Under a steel shelf, a tag reader must look and transmit upwards through a 90 × 26 mm opening in 1.5 mm sheet. Datum is the board's middle at the shelf's underside, y to the rear. The opening is centred at y 20, and a thin film will lie across it on the shelf's top. The board, 100 × 60 mm, hangs 10.5 mm below on two 5.4 mm standoffs at (±44, -3). It carries a ferrite rod, 6 × 50 mm, along x at y 20, its axis 6.5 mm down, with a coil 8 mm thick over the middle 22 mm. An infrared emitter and receiver look up at x 30 and 38, y 20, and mustn't see each other directly. A 4 mm light pipe passes at (0, -23). The part fills the opening, steadies rod and board, and mustn't hold static charge. 1,080 a year.

The radio field has to pass and charge has to drain, so the material is static-dissipative polycarbonate. At 1,080 a year one mould pays, and every feature draws straight up or down, walls and ribs with 1° of draft.

The base is a 2 mm plate, 104 × 74 mm, under the shelf. A pad rises 1.5 mm through the opening and ends flush with the shelf, so the film lies flat. It is hollowed from below to keep the walls even.

Ribs are 1.4 mm thick, 0.7 of the 2 mm plate, to limit sink marks. The saddles and the sensor rib stand on the pad's roof, so the hollow is 1.5 mm deep, which makes the roof 2 mm too. A hollow 2 mm deep would leave only 1.5 mm; the ribs would be 0.93 of that and might sink the face under the film. Two saddles at x ±19 hold the rod between coil and rod ends; their mouths widen downwards, so the rod finds its seat as the board comes up. A third rib at x 34 separates the two 6 mm sensor openings. Another steadies the board's front edge.

Holes of 6 mm clear the standoffs and light pipe. The standoffs set the height, so the screws don't squeeze the plastic.

CAD program (CadQuery, mm):

```python
"""Reader housing."""

import math

import cadquery as cq

SHEET = 1.5
CLINCH_HOLE = 5.4  # the standoffs' diameter
STANDOFF_H = 12
ANTENNA_Y = 20
SENSOR_X = 34
WINDOW = (90, 26)
EYES, EYE_D = (SENSOR_X - 4, SENSOR_X + 4), 6
LAMP_Y = -23
READER = (100, 60)
READER_HOLES = [(-44, -3), (44, -3)]
HOUSING, WALL, DRAFT, ROOT_R = (104, 74, STANDOFF_H - SHEET), 2, 1, 0.7
ROD_D = 6
ROD_L = 50
COIL_D = 8
SADDLE_X, SADDLE_W = 19, 16

length, width, height = HOUSING
rib, seat = 0.7 * WALL, ROD_D / 2 + 0.2


def rounded_rect(x, y, r):
    return cq.Sketch().rect(x, y).vertices().fillet(r)


housing = cq.Workplane("XY").placeSketch(rounded_rect(length, width, 4)).extrude(-WALL, taper=DRAFT)

# a rib steadies the board's front edge
front_rib = (
    cq.Workplane("XY", origin=(0, (WALL - READER[1]) / 2, -WALL))
    .rect(ROD_L, rib)
    .extrude(WALL - height, taper=DRAFT)
)

# the radio window lies flush in the shelf
window = (
    cq.Workplane("XY", origin=(0, ANTENNA_Y, 0))
    .placeSketch(rounded_rect(WINDOW[0] - 2 * ROOT_R, WINDOW[1] - 2 * ROOT_R, 1))
    .extrude(SHEET, taper=DRAFT)
)
pocket = (
    cq.Workplane("XY", origin=(0, ANTENNA_Y, -WALL))
    .placeSketch(rounded_rect(WINDOW[0] - 2.3 * WALL, WINDOW[1] - 2.3 * WALL, 1))
    .extrude(SHEET, taper=DRAFT)  # leaves the pad's roof as thick as the plate
    .faces(">Z")
    .edges()
    .fillet(ROOT_R)
)

# two saddles for the rod, and a light barrier between the sensor's eyes
saddles = (
    cq.Workplane("XY")
    .pushPoints([(x, ANTENNA_Y) for x in (-SADDLE_X, SADDLE_X, SENSOR_X)])
    .rect(rib, SADDLE_W)
    .extrude(-height, taper=DRAFT)
)

housing = housing.union(front_rib).union(window).cut(pocket).union(saddles)
roots = [edge for face in housing.faces().vals() for root in face.innerWires() for edge in root.Edges()]
housing = housing.newObject(roots).fillet(ROOT_R)

mouth = seat + 0.75
throat = mouth - COIL_D / 2 / math.tan(math.radians(80))
rod_seat = (
    cq.Workplane("YZ", origin=(0, ANTENNA_Y, COIL_D / 2 - height))
    .circle(seat)
    .extrude(ROD_L / 2, both=True)
    .polyline([(-mouth, -COIL_D / 2), (mouth, -COIL_D / 2), (throat, 0), (-throat, 0)])
    .close()
    .extrude(ROD_L / 2, both=True)
)

result = (
    housing.cut(rod_seat)
    .copyWorkplane(cq.Workplane("XY", origin=(0, 0, SHEET)))
    .pushPoints([(x, ANTENNA_Y) for x in EYES])
    .hole(EYE_D)
    .pushPoints([*READER_HOLES, (0, LAMP_Y)])
    .hole(CLINCH_HOLE + 0.6)
)
```
